- Drives the rotor wheel of a small toy aircraft from a brushed motor.
- Datum: the motor can's front face, z = 0. A bearing boss stands up to z 0.4. The shaft is 1.0 mm in diameter, and 1.06 mm over its straight knurl from z 1.2 to 2.7. It ends at z 3.0.
- Wheel: acetal, 34 teeth, module 0.3, 20° pressure angle, 6.75 mm away. Its teeth lie between z 1.0 and 2.5 in flight and sink by 0.25 at rest. Its profile shift can still be matched to yours, and it provides the backlash.
- Speed up to 42,000 rpm. Torque 2.3 mN m when the rotor is blocked.
- Dry running; household dust.
- The line presses it on with a flat ram.
- 800,000 a year.

With 34 teeth on the wheel and 6.75 mm between centres, the pinion gets 2 x 6.75 / 0.3 - 34 = 11 teeth. Below 17, standard teeth at 20° are undercut. The profile is therefore shifted outward by 0.35 module, which is (17 - 11) / 17, and the wheel is shifted inward by as much.

It is moulded in PA6, which is tough and runs dry against acetal. A blocked rotor puts 2.3 / 1.65 = 1.4 N on a tooth.

The face is 2.4 mm, from z 0.6 to 3.0. That clears the bearing boss and covers the wheel's teeth both in flight and at rest. It also ends flush with the shaft, so the flat ram stops on the shaft's end and sets the height without a gauge.

The bore is 0.97 mm, which is 0.03 mm under the plain shaft and 0.09 mm under its knurl, with a lead-in below. About 0.9 mm of material remains between the bore and the tooth roots to bear the press.

The part in CadQuery (millimetres):

```python
"""Pinion. The motor can's front face, the brief's z 0, lies at z = 29.3 here."""

import math
import cadquery as cq

LEAD_IN = 0.3
MODULE = 0.3
PINION_TEETH = 11
SHIFT = 0.35
Z_PINION, PINION_FACE = 29.9, 2.4
PINION_PRESS = 0.03
MOTOR_SHAFT_D = 1


def turned_body(profile):
    """A body of revolution about Z from (radius, z) corners."""
    return cq.Workplane("XZ").polyline(profile).close().revolve(360, (0, 0, 0), (0, 1, 0))


def gear_outline(z, teeth, shift, thinner):
    """Involute teeth of 20 degrees; a tooth stands on +X."""
    pressure = math.radians(20)
    pitch_r = MODULE * teeth / 2
    base_r, tip_r, root_r = pitch_r * math.cos(pressure), pitch_r + MODULE * (1 + shift), pitch_r - MODULE * (1.25 - shift)
    involute = lambda angle: math.tan(angle) - angle
    half_pitch = (MODULE * (math.pi / 2 + 2 * shift * math.tan(pressure)) - thinner) / 2 / pitch_r
    half = lambda r: half_pitch + involute(pressure) - involute(math.acos(min(1, base_r / r)))
    start = max(base_r, root_r)
    radii = [start + (tip_r - start) * k / 4 for k in range(5)]
    polar = lambda r, angle: (r * math.cos(angle), r * math.sin(angle))
    step = 2 * math.pi / teeth
    outline = cq.Workplane("XY", origin=(0, 0, z)).moveTo(*polar(root_r, -half(start)))
    for k in range(teeth):
        rising = [polar(r, k * step - half(r)) for r in radii]
        falling = [polar(r, k * step + half(r)) for r in reversed(radii)]
        if root_r < base_r:
            outline = outline.lineTo(*rising[0])
        outline = (
            outline.spline(rising[1:], includeCurrent=True)
            .threePointArc(polar(tip_r, k * step), falling[0])
            .spline(falling[1:], includeCurrent=True)
        )
        if root_r < base_r:
            outline = outline.lineTo(*polar(root_r, k * step + half(start)))
        outline = outline.threePointArc(polar(root_r, (k + 0.5) * step), polar(root_r, (k + 1) * step - half(start)))
    return outline.close()


bore_r, top = (MOTOR_SHAFT_D - PINION_PRESS) / 2, Z_PINION + PINION_FACE
bore = turned_body([(0, Z_PINION), (bore_r + 0.1, Z_PINION), (bore_r, Z_PINION + LEAD_IN), (bore_r, top), (0, top)])
pinion = gear_outline(Z_PINION, PINION_TEETH, SHIFT, 0).extrude(PINION_FACE).cut(bore)

result = pinion
```
